In a driverless vehicle, a sprung wheel module slides up and down on upright rods, and this part holds two of them on the 4 mm steel deck. The rods are hardened, ground to 20 mm h6, stand 240 mm apart and have an M10 thread in their lower ends. On the same line the deck has two holes for M10 bolts, 580 mm apart. Under the deck each bolt also passes through a steel tie, 25 mm wide and 15 mm thick, which runs to the part that holds the module's other two rods, 490 mm away. Taking the deck's top as zero, the module's sliding sleeves come down to 42 mm. The wheel's pull loads each rod with 250 N, acting at floor level, 274 mm below the deck. Both rods must stand parallel, or the module binds. Each vehicle has four of these, so 160 a year.

The rods need a stiff seat that a 4 mm deck can't give. I use 32 mm square bright S235 bar, sawn to 640 mm, which stays 10 mm below the sleeves at their lowest.

Each rod is pressed into a pocket 24 mm deep and bored to 19.97 mm. At the pocket's middle the moment is 250 N × 294 mm = 74 Nm. Spread over 24 mm of depth, that presses on the wall with 6 × 73,500 / (20 × 24²) = 38 MPa at the edge, which S235 bears easily. The walls beside the pocket are 6 mm.

An M10 countersunk screw from below pulls each rod down onto the 8 mm floor, and its head stays flush with the deck. Both pockets are bored in one setting, which makes the rods parallel. Two 11 mm holes, 290 mm from the middle, take the deck bolts. The wheel's pull also tips the bar, with 2 × 250 N × 274 mm = 137 Nm. The bolts pass this on to the ties, since the deck alone would bend.

CAD program (CadQuery, mm):

```python
"""Support bar. The rods are pressed in to the pockets' floors, so that the pockets' walls take their bending."""

import cadquery as cq

GUIDE_Y = 120
BAR, BAR_L, BAR_BOLT_Y = 32, 640, 290
BAR_POCKET = 24
ROD_D = 20
ROD_PRESS = 0.03
CLEAR = {3: 3.4, 4: 4.5, 5: 5.5, 6: 6.6, 8: 9, 10: 11}
SINK = 2.24  # ISO 10642 head over thread diameter
LEAD_IN = 0.5

seat = ROD_D - ROD_PRESS
guides = [(0, -GUIDE_Y), (0, GUIDE_Y)]
bar = (
    cq.Workplane("XY")
    .box(BAR, BAR_L, BAR, centered=(True, True, False))
    .faces(">Z")
    .workplane(origin=(0, 0, BAR))
    .pushPoints([(0, -BAR_BOLT_Y), (0, BAR_BOLT_Y)])
    .hole(CLEAR[10])
    .faces("<Z")
    .workplane(origin=(0, 0, 0))
    .pushPoints(guides)
    .cskHole(CLEAR[10], SINK * 10, 90)
    .faces(">Z")
    .workplane(origin=(0, 0, BAR))
    .pushPoints(guides)
    .cskHole(seat, seat + 2 * LEAD_IN, 90, depth=BAR_POCKET)
)

result = bar
```
